The spindle carries the tool of a welding robot and is the last shaft in the wrist. Positions run along it from the tilt axis.

- Tool face at 85 mm, to ISO 9409-1-40-4-M6: 50 mm register, 25 mm recess, four M6 on 40 mm, a 6 mm pin.
- Two bearings with 30 mm bore, at 28 to 35 and 59 to 66 mm. The front one must be held against the tool side.
- A 35 mm shaft seal whose lip runs at about 70 mm.
- A mitre gear, 14 mm bore with a 4 mm keyway, seated from 13.5 to 27.5 mm, and a 0.5 mm shim between it and the rear bearing; the gear must be clamped endwise, so it stands 0.5 mm past the spindle's end.
- Peak loads: 60 N m bending, 24 N m torque.
- 1,500 a year.

I turn it in one piece from tempered 42CrMo4 bar and grind the seats, so that flange, bearings and gear run true to each other. At the 30 mm bearing seat, 60 N m of bending is only 23 MPa.

The diameters step up toward the tool: 14 mm for the gear, 30 for the bearings, 35 for the seal and 50 for the flange. The gear and both bearings slide on from behind, and the 35 mm shoulder holds the front bearing.

The flange is just 8 mm thick, so its M6 threads go right through. They would cut into the 35 mm land behind, so a neck of 33 mm lets drill and tap run out; the seal's lip runs clear of it.

The gear sits on a 0.03 mm press fit with a key, and an M6 thread in the end takes its clamping screw. A small notch in the rim marks zero.

CAD program (FreeCAD, mm):

```python
"""Flange spindle."""

import math
import FreeCAD as App
import Part
from FreeCAD import Vector

FLANGE_L = 85
EDGE = 0.5
TIGHT = 0.03
PITCH = {6: 1}
DRILL_POINT = 140
MARK_W = 3


def polar(radius, angle):
    return radius * math.cos(math.radians(angle)), radius * math.sin(math.radians(angle))


def circle_of(count, d, first=0):
    return [polar(d / 2, first + 360 * k / count) for k in range(count)]


def revolved(outside):
    """A solid about z from a line of (diameter, z)."""
    line = [(0, outside[0][1]), *outside, (0, outside[-1][1])]
    points = [Vector(d / 2, 0, z) for d, z in dict.fromkeys(line)]
    face = Part.Face(Part.makePolygon(points + points[:1]))
    return face.revolve(Vector(0, 0, 0), Vector(0, 0, 1), 360)


def drill_tip(d, angle=DRILL_POINT):
    return d / 2 / math.tan(math.radians(angle / 2))


def drilled(d, depth, pilot_d, pilot_depth):
    """A hole below z = 0, with the drill that starts it."""
    return revolved([(0, -pilot_depth - drill_tip(pilot_d)), (pilot_d, -pilot_depth), (pilot_d, -depth), (d, -depth), (d, 0)])


def tapped(d, depth):
    pitch = PITCH[d]
    return drilled(d, depth, round(d - pitch + 0.01, 1), depth + 2.5 * pitch)


def reamed(d, depth):
    return drilled(d, depth, d - 0.2, depth + 1)


def keyseat(level, z, width, length, depth):
    """A slot along z, sunk from x = level and open outward."""
    x, r, h = level - depth, width / 2, (length - width) / 2
    a, b = Vector(x, -r, z - h), Vector(x, -r, z + h)
    c, d = Vector(x, r, z + h), Vector(x, r, z - h)
    wire = Part.Wire([
        Part.LineSegment(a, b).toShape(),
        Part.Arc(b, Vector(x, 0, z + h + r), c).toShape(),
        Part.LineSegment(c, d).toShape(),
        Part.Arc(d, Vector(x, 0, z - h - r), a).toShape(),
    ])
    return Part.Face(wire).extrude(Vector(depth + 1, 0, 0))


SEALS = {"spindle": (35, 42, 4)}
KEYS = {4: (2.5, 1.8, 4)}  # DIN 6885 by width: depth in shaft, depth in hub, height
KEY_W, KEY_L = 4, 8
SPINDLE_BEARINGS_X = (28, 59)
SPINDLE_NOSE = 14
SPINDLE_END = 14
FLANGE_D, FLANGE_T, FLANGE_RECESS = 50, 8, 25

nose_d = SPINDLE_NOSE + TIGHT
seal_d = SEALS["spindle"][0]
bearing_start, bearing_end = SPINDLE_BEARINGS_X[0], SPINDLE_BEARINGS_X[1] + 7
flange_start = FLANGE_L - FLANGE_T

spindle = revolved([
    (nose_d - 2 * EDGE, SPINDLE_END), (nose_d, SPINDLE_END + EDGE), (nose_d, bearing_start),
    (30 - 2 * EDGE, bearing_start), (30, bearing_start + EDGE), (30, bearing_end),
    (seal_d - 2 * EDGE, bearing_end), (seal_d, bearing_end + EDGE),
    # drill and tap run out in the neck
    (seal_d, flange_start - 5), (33, flange_start - 5), (33, flange_start - EDGE), (seal_d, flange_start - EDGE),
    (seal_d, flange_start),
    (FLANGE_D - 2 * EDGE, flange_start), (FLANGE_D, flange_start + EDGE),
    (FLANGE_D, FLANGE_L - EDGE), (FLANGE_D - 2 * EDGE, FLANGE_L),
])

recess = revolved([(FLANGE_RECESS, -5), (FLANGE_RECESS, -EDGE), (FLANGE_RECESS + 2 * EDGE, 0)])
cuts = [recess.translated(Vector(0, 0, FLANGE_L))]
cuts += [tapped(6, FLANGE_T + 2).translated(Vector(x, y, FLANGE_L)) for x, y in circle_of(4, 40, 45)]
cuts.append(reamed(6, 5).translated(Vector(20, 0, FLANGE_L)))
cuts.append(tapped(6, 12).rotated(Vector(0, 0, 0), Vector(1, 0, 0), 180).translated(Vector(0, 0, SPINDLE_END)))
cuts.append(keyseat(SPINDLE_NOSE / 2 + TIGHT, 21, KEY_W, KEY_L, KEYS[KEY_W][0] + TIGHT))
# One of the two notches across a joint that stand in line at its zero, where the turn counter is set
cuts.append(keyseat(FLANGE_D / 2, flange_start, MARK_W, 6, 1))

result = spindle.cut(cuts).removeSplitter()
Part.show(result)
```
